Six pins a bench, 300,000 a year, hinge the braces and stays of a folding workbench to its legs of 25 mm square tube with 0.8 mm walls. The three kinds of joint stack up to 30.3, 30.7 and 31.0 mm with their washers, all with 8.4 mm holes, and must turn freely after painting. Each pin carries up to 400 N across its axis, sometimes on one tube wall alone; it goes in from outside, where an upstanding flange leaves 9.2 mm from the pin's centre, and should be removable for repair in a bench that is kept in damp sheds.

One pin can serve all three joints if it fits the thickest stack. I put 31.6 mm between head and groove, which leaves 0.6 to 1.3 mm of end float before paint. That is loose on the thinnest stack, but it saves two more kinds of pin.

The thin tube sets the diameter. On one wall, 400 N / (8 x 0.8 mm) = 62 MPa, so 8 mm treats the tube gently, while the pin itself is hardly loaded.

The flat head is 13 mm across and 1.3 mm thick, and passes inside the flange. At the other end a groove 7 mm across and 0.95 mm wide takes a standard shaft clip, which comes off for repair. The pin is 36 mm long under the head, so sound metal stands beyond the clip.

It is cold headed in one blow from low-carbon wire, the groove is rolled, and zinc plating protects it.

The part in OpenSCAD (millimetres):

```openscad
// Pivot pin. Flat head, and a groove for a DIN 6799 clip of size 7.

$fn = 96;

HEAD_D = 13;
HEAD_H = 1.3;
PIN_BREAK = 0.5;
PIN_D = 8;
PIN_L = 36;
PIN_GRIP = 31.6;
GROOVE_D = 7;
GROOVE_W = 0.95;

eps = 0.01;

module pin() {
    rotate_extrude()
        polygon([
            [0, -PIN_L],
            [PIN_D / 2 - PIN_BREAK, -PIN_L],
            [PIN_D / 2, -PIN_L + PIN_BREAK],
            [PIN_D / 2, 0],
            [HEAD_D / 2, 0],
            [HEAD_D / 2, HEAD_H - PIN_BREAK],
            [HEAD_D / 2 - PIN_BREAK, HEAD_H],
            [0, HEAD_H]
        ]);
}

module groove() {
    translate([0, 0, -PIN_GRIP - GROOVE_W])
        difference() {
            cylinder(d = HEAD_D, h = GROOVE_W);
            translate([0, 0, -eps])
                cylinder(d = GROOVE_D, h = GROOVE_W + 2 * eps);
        }
}

difference() {
    pin();
    groove();
}
```
